A drone's camera head hangs in this part, which floats on soft mounts. Datum: where the head's roll and pitch axes cross; x right, y to the tail, z up.

- Roll motor, 20 mm across, 12 long, its base at y 52.4 facing the tail. M2 threads on an 8 mm square; wires leave through its centre.
- The motor turns a yoke that sweeps a 37 mm radius. The yoke's cross bar, 16 mm high, has its rear face at y 42, with a 23 mm hub behind it. Roll must stop at 48 degrees each way.
- Four silicone mounts, x ±42.6, y 38.8 and -19, hang from a rail at z 7. Their stems are 2.4 mm square and 1.8 mm long, from a shoulder at z 1.5 down to 4.4 mm barbs.
- Frame posts, 6 wide by 7 long: x ±45.5, y 10.7 and 54. The part moves about 1 mm in flight and must not touch them. If a mount fails, the front posts must catch it. Below the part a bar joins the two posts of each side, its top at z -9.5.
- A wall stands at y 57.5.
- It carries 170 g, at up to 10 g. 1,000 a year.

I need a light, stiff frame with a motor seat, mounts, catches and a stop, so I mould all of it in one piece of glass-filled nylon.

It is a U, open toward the nose, whose inner faces stand 38.2 mm from the roll axis, 1.2 mm outside the yoke's sweep. The arms are 6.2 mm high and cored from below into a channel, which keeps them stiff for their weight. Its roof is 1.8 mm thick, and its side walls thin with the draft from 1.8 mm at the roof to 1.6 mm at the lower rim. The rear corners are cut off at 45 degrees to clear the rear posts.

The motor drops into a pocket from the front and is screwed through a 1.9 mm floor. One sideways slide in the mould forms the pocket, its holes and the roll stop. That stop is a lug under the yoke's hub, with flanks angled so that the cross bar lands flat on them at 48 degrees.

Rings surround the front posts with at least 1.5 mm of play, more than the movement in flight. If a mount fails, the bars between the posts, 4.8 mm under the arms, stop the fall, and the rings keep the part in place. The mounts' barbs snap through 2.4 mm square holes.

The model, in build123d:

```python
"""Cradle. The damped frame of the gimbal. Its rings go round the front posts without touching them.

Drawn in the craft's coordinates: the brief's datum, where the roll and pitch axes cross, lies at (0, GIMBAL_Y, GIMBAL_Z).
Only YOKE_BAR_YS, ROLL_FACE_Y and, downward, LUG_LOW are measured from that datum.
"""

import functools
import math
from build123d import *

CORNERS = [(1, -1), (-1, -1), (-1, 1), (1, 1)]  # front right, front left, rear left, rear right
BRACE_X = 45.5
BRACE_T = 6
POST_W = 7
POST_YS = (-108, -151.3)
DAMPER_X = 42.6
DAMPER_YS = (-123.2, -181)
DAMPER_T = 2.4
DAMPER_STEM = 2.4
GIMBAL_Y, GIMBAL_Z, BARREL_D = -162, 75, 23
GM_D = 20
GM_L = 12
GM_PITCH = 8
ROLL_RANGE, PITCH_RANGE, OVERRUN = (-45, 45), (-90, 30), 3  # the hard stops lie so far past the working range
ROLL_STOPS, PITCH_STOPS = ((low - OVERRUN, high + OVERRUN) for low, high in (ROLL_RANGE, PITCH_RANGE))
LUG_W, LUG_CREST, LUG_LOW, LUG_REACH = 3.6, 0.8, 15.5, 3  # the roll stop
CRADLE_TOP, CRADLE_LOW, CRADLE_WALL, CRADLE_BAR_YS, CRADLE_XS, CRADLE_TIP_Y = 76.5, 70.3, 1.8, (-116, -107.7), (38.2, 47), -185.8
CRADLE_CROWN_R, CRADLE_BLEND_R, CRADLE_CORNER, CRADLE_RING, POST_PLAY = 17, 24, 11.5, 2.4, 1.5
YOKE_BAR_YS = (35, 42)
YOKE_H = 16
ROLL_FACE_Y = 40.4
CLEAR = {2: 2.2, 2.5: 2.7, 3: 3.2, 4: 4.3}
CUT = Mode.SUBTRACT


def polar(r, degrees):
    return r * math.cos(math.radians(degrees)), r * math.sin(math.radians(degrees))


def slope(degrees):
    return math.tan(math.radians(degrees))


def grid(w, h, x=0, y=0):
    """The four corners of a hole pattern."""
    return [(x + sx * w / 2, y + sy * h / 2) for sx, sy in CORNERS]


def mirrored(half):
    """A whole outline from its right half."""
    return [*half, *[(-x, y) for x, y in reversed(half)]]


def across(y):
    """The plane across the craft at y: its x is x, its y is z, and it looks toward the nose."""
    return Plane.XZ.offset(-y)


def outline(points, radius=0):
    """A polygon with rounded corners."""
    with BuildSketch(mode=Mode.PRIVATE) as sketch:
        with BuildLine():
            Polyline(*points, close=True)
        make_face()
        if radius:
            fillet(sketch.vertices(), radius)
    face = sketch.face()
    return face if face.normal_at().Z > 0 else -face


def block(xs, ys, zs):
    """A box between two values on each axis."""
    return Solid.make_box(*(abs(b - a) for a, b in (xs, ys, zs)), Plane((min(xs), min(ys), min(zs))))


def rods(places, d, start, end, plane=Plane.XY, draft=0):
    """Pins or holes at places on a plane, from start to end along its normal; d holds at the start, and draft narrows them toward the end."""
    length = abs(end - start)
    feet = [Plane(plane.from_local_coords((u, v, start)), x_dir=plane.x_dir, z_dir=plane.z_dir * (end - start)) for u, v in places]
    return [Solid.make_cone(d / 2, d / 2 - length * slope(draft), length, f) if draft else Solid.make_cylinder(d / 2, length, f) for f in feet]


DAMPERS = [(s * DAMPER_X, y) for s in (1, -1) for y in DAMPER_YS]
GM_SCREWS = grid(GM_PITCH, GM_PITCH)
ROLL_BASE_Y = GIMBAL_Y + ROLL_FACE_Y + GM_L
CRADLE_DRAFT = 1


def cradle_plan(inset):
    """A U, open toward the nose."""
    (inner, outer), (front, rear) = CRADLE_XS, CRADLE_BAR_YS
    corner, tip = (math.sqrt(2) - 1) * inset, CRADLE_TIP_Y + inset
    with BuildSketch(mode=Mode.PRIVATE) as plan:
        add(outline(mirrored([(outer - CRADLE_CORNER - corner, rear - inset), (outer - inset, rear - CRADLE_CORNER - corner), (outer - inset, tip), (inner + inset, tip),
                              (inner + inset, front - 4.5 + corner), (inner - 4.5 + corner, front + inset)])))
        fillet([v for v in plan.vertices() if abs(v.Y - tip) < 0.01], (outer - inner) / 2 - 0.4 - inset)
    return plan.face()


def cradle_arch(inset=0):
    """Seen from the nose: the motor's boss, blended into the top of the cross bar. With an inset it is open below."""
    r, blend, top, low = CRADLE_CROWN_R, CRADLE_BLEND_R, GIMBAL_Z + BARREL_D / 2, CRADLE_LOW - inset
    rise = CRADLE_TOP + blend - (top - r)
    foot = math.sqrt((r + blend) ** 2 - rise**2)
    touch = (foot * (r - inset) / (r + blend), top - r + rise * (r - inset) / (r + blend))
    keel = (math.sqrt((BARREL_D / 2) ** 2 - (GIMBAL_Z - low) ** 2), low)
    with BuildSketch(mode=Mode.PRIVATE) as arch:
        with BuildLine():
            RadiusArc((0, GIMBAL_Z - BARREL_D / 2), keel, -BARREL_D / 2)
            Polyline(keel, (60, low), (60, CRADLE_TOP - inset), (foot, CRADLE_TOP - inset))
            RadiusArc((foot, CRADLE_TOP - inset), touch, blend + inset)
            RadiusArc(touch, (0, top - inset), inset - r)
            mirror(about=Plane.YZ)
        make_face()
    return extrude(across(-100) * arch.sketch, amount=100, dir=(0, -1, 0), mode=Mode.PRIVATE)


def drafted(plan, inset, z, *ends):
    """A prism of plan(inset) that is widest at the height z and has draft toward each end."""
    return loft([Pos(0, 0, h) * plan(inset + abs(h - z) * slope(CRADLE_DRAFT)) for h in sorted((z, *ends))], ruled=True, mode=Mode.PRIVATE)


def post_hole(inset):
    """The opening round the right front post; a negative inset gives the ring round it."""
    w, h = BRACE_T / 2 + POST_PLAY - inset, POST_W / 2 + POST_PLAY - inset
    return outline(grid(2 * w, 2 * h, BRACE_X, POST_YS[1]), POST_PLAY - 1.6 * min(inset, 0))


def both_sides(shape):
    return [shape, shape.mirror(Plane.YZ)]


def roll_lug():
    """Reaches forward under the yoke's hub; the cross bar lands flat on one of its flanks at each end of the roll."""
    sin, cos = polar(1, ROLL_STOPS[1])[::-1]
    flank = lambda x: (x, GIMBAL_Z - (YOKE_H / 2 + x * sin) / cos)
    (front, rear), low, bar = CRADLE_BAR_YS, GIMBAL_Z - LUG_LOW, GIMBAL_Y + YOKE_BAR_YS[1]
    section = across(bar) * outline(mirrored([(LUG_W / 2, low), flank(LUG_W / 2), flank(LUG_CREST / 2)]))
    with BuildPart(mode=Mode.PRIVATE) as lug:
        extrude(section, amount=LUG_REACH, taper=0.6)
        extrude(section, amount=bar - front - 1, taper=-0.6)
        root = Plane.XY.offset(low - 0.2) * outline(grid(LUG_W + 0.3, rear - front - 2, y=(front + rear) / 2 - 0.6))
        extrude(root, amount=LUG_LOW - BARREL_D / 2 + 0.9, taper=-CRADLE_DRAFT)
    return lug.part


@functools.cache
def cradle_skin():
    reach = BARREL_D / 2 + 1
    with BuildPart(mode=Mode.PRIVATE) as skin:
        add(drafted(cradle_plan, 0, GIMBAL_Z, GIMBAL_Z - reach, GIMBAL_Z + reach))
        add(both_sides(drafted(post_hole, -CRADLE_RING, GIMBAL_Z, CRADLE_LOW - 1, CRADLE_TOP + 1)))
        add(cradle_arch(), mode=Mode.INTERSECT)
        add(roll_lug())
    return skin.part


@functools.cache
def cradle_room():
    """Cored from below into a channel, with holes for the posts and the dampers' stems."""
    with BuildPart(mode=Mode.PRIVATE) as room:
        add(drafted(cradle_plan, CRADLE_WALL - 0.1, CRADLE_LOW - 0.5, GIMBAL_Z + BARREL_D / 2))
        add(cradle_arch(CRADLE_WALL), mode=Mode.INTERSECT)
        add(block((-BARREL_D / 2 - 0.6, BARREL_D / 2 + 0.6), (-130, -100), (50, 100)), mode=CUT)
        add(both_sides(drafted(post_hole, -CRADLE_WALL - 0.2, CRADLE_TOP, CRADLE_LOW - 1)), mode=CUT)
        add(both_sides(drafted(post_hole, -0.15, CRADLE_LOW - 0.5, CRADLE_TOP + 0.5)))
        for x, y in DAMPERS:
            add(block((x - DAMPER_STEM / 2, x + DAMPER_STEM / 2), (y - DAMPER_T / 2, y + DAMPER_T / 2), (CRADLE_TOP - CRADLE_WALL - 0.5, CRADLE_TOP + 0.5)))
    return room.part


def cradle_seat(past=1):
    """The roll motor's pocket, screw holes and wire hole, all drawn toward the nose."""
    front, rear = CRADLE_BAR_YS
    return (rods([(0, GIMBAL_Z)], GM_D + 0.1, -ROLL_BASE_Y, -front + 1, Plane.XZ, draft=-0.6)
            + rods([(x, GIMBAL_Z + z) for x, z in GM_SCREWS], CLEAR[2], -rear - past, -ROLL_BASE_Y, Plane.XZ)
            + rods([(0, GIMBAL_Z)], 7, -rear - past, -ROLL_BASE_Y, Plane.XZ))


with BuildPart() as cradle:
    add(cradle_skin())
    add(cradle_room(), mode=CUT)
    add(cradle_seat(), mode=CUT)

result = cradle.part
```
